We need the lid of a robot's electronics housing, closing its front and top. Datum: underside, front edge, centreline (x across, s backward, t up).

The tray's walls are 229.6 mm apart inside. They end at s = 366 and t = 108, with the front corner bevelled from (0, 80) to (48, 108). Its floor is 1.2 mm thick, with a 2 mm radius up to each wall. Foam strips along the walls, 4 mm square and ending 3.2 mm above the underside, seal against the lid's inside.

- Three sonar rings, thread M48, in the front at x 0 and ±65, t 42; nuts 56 mm across behind.
- Aerial, M8, on top at x 88, s 66.
- M3 threads in bulkheads under the top: x ±54, s 67 and 353.
- M3 screws from below through the floor: x 0 and ±85, s 13.

Somebody will lean on it. Two bars lie 3.5 mm under the top at x ±70. It comes off for service. Rain; four a year.

One strip of sheet can make lip, front, slope and top, with three folds and no welded corner. It is laser-cut from 1.21 mm 5052, folded to a 2 mm inner radius and anodised.

At 229.2 mm wide it fits between the tray's walls with 0.2 mm of play on each side, and its inside presses on the foam. The lip reaches 1.5 mm under each foam strip, so the lid is set down 24 mm forward of its place and pushed back; for service it comes forward first, then up. The slope follows the bevel at about 30 degrees.

At the foot, a 22 mm lip turns inward and lies on the tray's floor. The screws from below need threads there, so it has three 4.2 mm holes for clinch nuts. Its corners are notched by 2.3 mm to pass the tray's bends. Below the end of the foam each notch alone would leave a hole of about 4 mm², which lets rain in. So once the lid is on, each notch is filled from the front, up to the foam, with a dab of neutral-cure silicone, which doesn't corrode the aluminium. It is cut at each service and laid anew.

The sonar rings go through 48.4 mm holes; at 65 mm pitch, 9 mm stay between their nuts. The top has four 3.4 mm screw holes. Under a leaning hand it may sag 3.5 mm at the bars, and then they carry it; midway between them, 140 mm apart, it sags a few millimetres more.

CAD program (build123d, mm):

```python
"""Housing cover."""

from build123d import *

SHEET = 1.21
BEND_R = 2
SEAM = 0.2  # play between sheets
CUT_PLAY = 0.4  # of a pilot in a cut hole
CLEAR = {3: 3.4, 4: 4.5, 5: 5.5, 6: 6.6}
CLINCH = {3: (4.2, 6.3, 1.5), 4: (5.4, 7.9, 2), 5: (6.4, 8.7, 2)}  # hole, body, height
BODY_X = 116
FLANGE = 22
FLANGE_HOLE = 13  # from the web's outer face
HOUSING_L = 366
HOUSING_H = 108
FACET = (48, 28)
LIP_SCREW_X = (-85, 0, 85)
PORT_PITCH = 65
PORT_T = 42
PORT_THREAD = 48
TOP_SCREW_X = 54
FRONT_BULKHEAD_S = 80
AERIAL_AT = (88, 66)
CHEEK_X = BODY_X - SHEET
PANEL_X = CHEEK_X - SEAM
NOTCH_X = CHEEK_X - BEND_R - 0.5
PORTS = [(k * PORT_PITCH, PORT_T) for k in (1, 0, -1)]
BULKHEAD_SCREWS = [(i * TOP_SCREW_X, s - FLANGE_HOLE) for s in (FRONT_BULKHEAD_S, HOUSING_L) for i in (1, -1)]
LIP_SCREWS = [(x, FLANGE_HOLE) for x in LIP_SCREW_X]
UP = (Align.CENTER, Align.CENTER, Align.MIN)


def rounded_polygon(points, radii):
    with BuildSketch() as outline:
        with BuildLine():
            Polyline(points, close=True)
        make_face()
        for point, radius in zip(points, radii):
            if radius:
                fillet(outline.vertices().sort_by_distance(Vector(point))[0], radius)
    return outline.sketch


def folded(*line, sheet=SHEET):
    """The section of a folded sheet: one face follows the line, and the metal lies to its left."""
    points = [Vector(p) for p in line]
    ways = [(b - a).normalized() for a, b in zip(points, points[1:])]
    normals = [Vector(-way.Y, way.X) for way in ways]
    other = [p + (m + n) * (sheet / (1 + m.dot(n))) for p, m, n in zip(points, normals[:1] + normals, normals + normals[-1:])]
    left = [a.cross(b).Z > 0 for a, b in zip(ways, ways[1:])]
    radii = [0, *(BEND_R + sheet * k for k in left), 0, 0, *(BEND_R + sheet * (not k) for k in left[::-1]), 0]
    return rounded_polygon(points + other[::-1], radii)


def holes(points, diameter, plane=Plane.XY, depth=None):
    with Locations([plane.location * Pos(*p) for p in points]):
        Hole(diameter / 2, depth)


HOUSING_LINE = [(HOUSING_L, HOUSING_H), (FACET[0], HOUSING_H), (0, HOUSING_H - FACET[1])]


def corner_notches():
    """Room for the tray's two bends; silicone fills it once the cover is on."""
    with Locations((PANEL_X, 0), (-PANEL_X, 0)):
        Box(2 * (PANEL_X - NOTCH_X), 3 * FLANGE, 2 * SHEET + BEND_R + 1, align=UP, mode=Mode.SUBTRACT)


with BuildPart() as cover:
    extrude(Plane.YZ * folded(*HOUSING_LINE, (0, SHEET), (FLANGE, SHEET)), amount=PANEL_X, both=True)
    corner_notches()
    holes(PORTS, PORT_THREAD + CUT_PLAY, Plane.XZ, 2 * SHEET)
    holes(LIP_SCREWS, CLINCH[3][0], depth=3 * SHEET)
    holes(BULKHEAD_SCREWS, CLEAR[3])
    holes([AERIAL_AT], 8 + CUT_PLAY)

result = cover.part
```
